A small soft robot crawls by pushing its head forward over a smooth floor, and the head's chin needs a facing that slides easily, with a friction below 0.2. The robot weighs 6.2 g.

Measured from the axis of the head's round front, the head is a cast silicone bar with a core radius of 2.8 mm, 21 mm wide, and it can be cast on to the facing. Behind the axis the bar runs on straight for 1 mm, to the face that is glued to the body. A tacky facing with an outer radius of 3 mm, 17 mm wide, covers the upper 100 degrees of the half round, and the two must meet flush. At rest the floor touches the head 67 degrees round from the belly side. The facing must end at 80 degrees, so that the head changes to the tacky one once it tips 13 degrees forward. The need is ten a year.

PTFE has a friction of 0.1 to 0.15 and comes as thin sheet, so the shoe is a cut strip bent hot over a rod. No mould is needed for it. Silicone doesn't stick to plain PTFE. The inner side is therefore etched and primed before the head is cast on it.

The strip is 0.5 mm thick and 17 mm wide, bent to an outer radius of 3 mm to match the tacky facing. It stands 0.2 mm proud of the core, so only PTFE touches the floor.

The bend covers exactly 80 degrees. More would delay the change to the tacky side, and less would bring that side down at a smaller tilt, while the head should still slide. From the belly end of the bend the strip runs on straight for 0.7 mm along the underside. This lap sits in the silicone and gives the edge more to hold on to.

The part in CadQuery (millimetres):

```python
"""Nose shoe.

The origin is the middle of the head's bonded face, 1 mm behind the axis of the round front.
X points from the head into the body, and Z from the belly side to the back. The sole is the tacky facing.
"""

import cadquery as cq

NOSE = 4
SOLE_R = 3
SOLE_W = 17
SOLE_ARC = 100  # from the chin to the back, along which it runs on to the head's rear edge
SHOE_ARC = 180 - SOLE_ARC
SHOE_T = 0.5
SHOE_LAP = 0.7  # along the belly side of the head
SOLE_X = SOLE_R - NOSE  # the sole's axis, from the head's bonded face
way = -1
thickness = SHOE_T
arc = SHOE_ARC
lap = SHOE_LAP

facing = (
    cq.Workplane("YZ", origin=(SOLE_X, 0, 0))
    .moveTo(0, way * (SOLE_R - thickness / 2))
    .rect(SOLE_W, thickness)
    .revolve(arc, (0, 0, 0), (-way, 0, 0))
    .moveTo(0, way * (SOLE_R - thickness / 2))
    .rect(SOLE_W, thickness)
    .extrude(lap)
)

result = facing
```
